At each end of a camera cradle, an aluminium box tube of 40 × 60 mm, 60 mm high, must be joined to a large side disc that turns with the cradle. The tube's centre lies 72 mm below the turning axis. The disc brings four M5 screws, at 26 mm to each side and 42 and 102 mm below the axis, which reach 7 mm into this part, and two 4 mm dowels at 26 mm to each side, 72 mm below it. The joint carries about 160 N of weight and up to 30 N m of drive torque, and the discs at both ends must stand parallel. Eight pieces a year.

The tube's thin walls can't hold the disc's screws, so its end needs a flange. The plate is laser-cut from 6061-T6, which welds to the tube, and measures 64 × 76 mm. That is 12 mm beyond the tube at the sides and 8 mm above and below, with room for the weld and for screws that pass beside the tube.

Welding tilts it. It is therefore cut with stock and faced to 8 mm on the finished cradle, in the same setting as the other end, which makes the discs parallel. Threads and dowel holes follow there too.

The M5 threads go right through, and 8 mm takes the screws' full 7 mm. The dowels locate the disc and can carry the torque alone: 30 N m across the 52 mm between them is about 580 N on each, or 46 MPa in shear. Their holes are reamed 0.02 mm under size, so the pins stay in this part.

CAD program (CadQuery, mm):

```python
"""Low end plate."""

import cadquery as cq


def grid(xs, ys):
    return [(x, y) for x in xs for y in ys]


def both(size):
    return (-size, size)


LEAD_IN = 0.5
PRESS = 0.02
CROSS_H = 60
CROSS_TOP = -42
END_T, END_W, END_MARGIN, END_SCREW_Y, CRADLE_DOWEL = 8, 64, 8, 26, 4
LOW_END = (CROSS_TOP - CROSS_H - END_MARGIN, CROSS_TOP + END_MARGIN)


def end_screws(span):
    return grid(both(END_SCREW_Y), (span[0] + END_MARGIN, span[1] - END_MARGIN))


DISC_DOWELS = grid(both(END_SCREW_Y), [sum(LOW_END) / 2])
END_DOWEL = CRADLE_DOWEL - PRESS


def end_plate(span):
    """The cradle has four such plates, two on this tube and two on a beam above it; all are faced and holed in one setting, with the cradle's frame screwed together."""
    return (
        cq.Workplane("XY", origin=(0, span[0], 0))
        .box(END_W, span[1] - span[0], END_T, centered=(True, False, False))
        .faces(">Z")
        .workplane(origin=(0, 0, 0))
        .pushPoints(end_screws(span))
        .hole(5)
    )


def make_low_end_plate():
    return (
        end_plate(LOW_END)
        .faces(">Z")
        .workplane(origin=(0, 0, 0))
        .pushPoints(DISC_DOWELS)
        .cskHole(END_DOWEL, END_DOWEL + 2 * LEAD_IN, 90)
    )


result = make_low_end_plate()
```
